Please design the panel that closes the front of an outdoor robot's welded tub. We need 200 a year.

The datum is the middle of the floor's front edge, inside; x runs right seen from inside, y up the panel. The panel leans outward 21.5° from upright. The floor's edge runs 138.5 mm either side, then cuts back 44 mm over 44 mm to side walls 365 mm apart. The tub is 229.5 mm deep. Floor and walls are 2.5 mm 5052 sheet. An extruded 6063 ledge, which carries the deck, is stitch-welded along the tub's top edge and sealed.

It carries:
- a 22 mm stop button at (-85, 174.6)
- an air outlet, 54 mm clear, at (52, 140.2), with M4 screws on a 50 mm square
- a hood, on M3 studs at (11, 92.2) and (93, 92.2) and 2.9 mm screws at (11, 191.2) and (93, 191.2)
- a cable grommet for a 10 mm hole at (52, 94.2).

Expect rain, and hard slaps on the button.

The panel has to follow a floor with cut corners and be watertight along every edge. I make front and both corner facets from one sheet, so two seams become bends and only the outer edges are welded. 5052 in 2.5 mm matches the floor and walls, which suits the weld, and it bends without cracking at the 4 mm inside radius.

Because the panel leans, a 45° corner in plan is a bend of 42.9° in the sheet. The facets' lower edges drop 15.6 mm along the bend to reach the floor. The two bends also stiffen the panel behind the stop button.

All holes are laser cut in the flat: 22.3 mm for the button, 54 mm for the air, 3.2 mm for the studs, 3.4 mm for the hood's screws, 4.5 mm for the outlet's and 10 mm for the grommet. They lie in the flat middle, clear of the bends. The long outer edges are broken 0.4 mm for hands and paint.

The part in FreeCAD (millimetres):

```python
"""Tub nose. x and y run as in the brief; z = 0 is the panel's outside, so the brief's datum lies at z = 2.5."""

import math
import FreeCAD as App
import Part
from FreeCAD import Vector

TUB_W, TUB_T, TUB_R, FLOOR_Z, TUB_TOP = 370, 2.5, 4, 108, 340
TUB_CUT = 44
END_SLOPE = 21.5
TUB_IN, TUB_DEPTH = TUB_W / 2 - TUB_T, TUB_TOP - FLOOR_Z - TUB_T
HOOD_X = 52
HOOD_Z = 240
HOOD_STRAP_X = 41
HOOD_FEET = (-48, 51)
HOOD_STUDS, HOOD_SCREWS = ([(s * HOOD_STRAP_X, y) for s in (-1, 1)] for y in HOOD_FEET)
SONAR_LEAD, SONAR_HOLE_D = (0, -46), 10
STOP_X, STOP_Z = -85, 272
FAN_HOLES = 50
VENT_D = 54
CLEAR = {3: 3.4, 4: 4.5, 5: 5.5, 6: 6.6, 8: 9}
EDGE_BREAK = 0.4


def corners(length):
    return [(x * length / 2, y * length / 2) for x in (-1, 1) for y in (-1, 1)]


def shifted(points, by):
    return [(x + by[0], y + by[1]) for x, y in points]


def symmetric(half):
    """An outline from its +x half, given upward."""
    return [*half, *[(-x, y) for x, y in reversed(half)]]


def slab(points, height):
    wire = Part.makePolygon([Vector(x, y, 0) for x, y in [*points, points[0]]])
    return Part.Face(wire).extrude(Vector(0, 0, height))


def drilled(sheet, points, diameter, depth):
    return sheet.cut([Part.makeCylinder(diameter / 2, depth, Vector(x, y, 0)) for x, y in points])


def flange(sheet, start, end, angle, shape, thickness, radius):
    """Bends the sheet upward at its edge from start to end (metal to the left).
    shape: the flange's outline with the root along x from the edge's end."""
    a, b = Vector(*start, 0), Vector(*end, 0)
    root, width = App.Placement(b, App.Rotation(Vector(1, 0, 0), a - b)), (a - b).Length
    height = thickness + radius
    edge = Part.Face(Part.makePolygon([
        Vector(0, 0, 0), Vector(0, 0, thickness), Vector(width, 0, thickness), Vector(width, 0, 0), Vector(0, 0, 0)]))
    bend = edge.revolve(Vector(0, 0, height), Vector(1, 0, 0), angle)
    turn = App.Placement(Vector(0, 0, height), App.Rotation(Vector(1, 0, 0), angle))
    leg = root * turn * App.Placement(Vector(0, 0, -height), App.Rotation())
    sheet = sheet.fuse(bend.transformed(root.toMatrix())).removeSplitter()
    return sheet.fuse(slab(shape, thickness).transformed(leg.toMatrix())).removeSplitter()


def break_edges(sheet, thickness, size):
    """Breaks a sheet's outline on both sides, up to the bends' reliefs."""
    skins = [face for face in sheet.Faces if 2 * face.Area > thickness * sum(edge.Length for edge in face.Edges)]
    edges = [edge for face in skins for edge in face.OuterWire.Edges]
    outer = [edge for edge in edges if edge.Length > 2 * thickness and sum(edge.isSame(other) for other in edges) == 1]
    return sheet.makeChamfer(size, outer)


def end_height(z):
    """How far up the sloping end panel this height lies."""
    return (z - FLOOR_Z - TUB_T + TUB_T * math.sin(math.radians(END_SLOPE))) / math.cos(math.radians(END_SLOPE))


HOOD_AT = (HOOD_X, end_height(HOOD_Z))

lean = math.radians(END_SLOPE)
fold = math.atan(math.cos(lean))
setback = TUB_R * math.tan(fold / 2)
half, high = TUB_IN - TUB_CUT - setback, TUB_DEPTH / math.cos(lean) - 0.5
wing, drop = TUB_CUT * math.hypot(1, math.cos(lean)) - setback, TUB_CUT * math.sin(lean) - 0.5

end = slab(symmetric([(half, 0), (half, high), (half - 5, high + 0.5)]), TUB_T)
end = flange(end, (half, 0), (half, high), math.degrees(fold), [(0, 0), (high, 0), (high + drop, wing), (drop, wing)], TUB_T, TUB_R)
end = flange(end, (-half, high), (-half, 0), math.degrees(fold), [(0, 0), (high, 0), (high - drop, wing), (-drop, wing)], TUB_T, TUB_R)
end = drilled(end, shifted([SONAR_LEAD], HOOD_AT), SONAR_HOLE_D, TUB_T)
end = drilled(end, shifted(HOOD_SCREWS, HOOD_AT), CLEAR[3], TUB_T)
end = drilled(end, shifted(HOOD_STUDS, HOOD_AT), 3.2, TUB_T)
end = drilled(end, [(STOP_X, end_height(STOP_Z))], 22.3, TUB_T)  # IEC 60947-5-1
end = drilled(end, [HOOD_AT], VENT_D, TUB_T)
end = drilled(end, shifted(corners(FAN_HOLES), HOOD_AT), CLEAR[4], TUB_T)
end = break_edges(end, TUB_T, EDGE_BREAK)

result = end.removeSplitter()
Part.show(result)
```
